- Passes the push of a ball screw into its upper bearing: 20 kN repeated, 30 kN peaks.
- Sits on the screw's 25 k5 journal, between the shoulder of the 32 mm thread (chamfered 0.5 mm) and the back of the bearing's inner ring (25 mm bore, 1 mm corner, 46 mm rib).
- Turns with the screw at up to 750 rpm inside a fixed steel ring of 39 mm bore, whose top is 6 mm above the bearing. A buffer with a 40 mm bore lands on that top.
- Both faces are inside the bearing's preload path.
- One per cylinder, 300 cylinders a year.

The screw's shoulder is narrow: between 26 and 31 mm it offers at most 222 mm², or 90 MPa at 20 kN. The collar spreads that over the bearing ring from 27 to 37 mm, 503 mm² and 40 MPa.

It is turned from C45, hardened to 45 HRC so that the narrow shoulder does not bed in and let the preload go, then ground on bore and faces. Ground faces keep the bearing square to the screw.

The outside is 38 mm, which runs 0.5 mm clear in the fixed ring. The thickness is 6 mm, level with that ring's top, so nothing that turns stands up towards the buffer. The bore, 25.04 mm, slides over the journal by hand. All edges have 0.5 mm chamfers.

The model, in CadQuery:

```python
"""Thrust collar."""

import cadquery as cq

EDGE = 0.5  # lead-in chamfer of seats, spigots and rings
JOURNAL = 25
RING_BORE = JOURNAL + 0.04
COLLAR_D, COLLAR_T = 38, 6


collar = (
    cq.Workplane("XY")
    .circle(COLLAR_D / 2)
    .circle(RING_BORE / 2)
    .extrude(COLLAR_T)
    .faces("<Z or >Z")
    .edges()
    .chamfer(EDGE)
)

result = collar
```
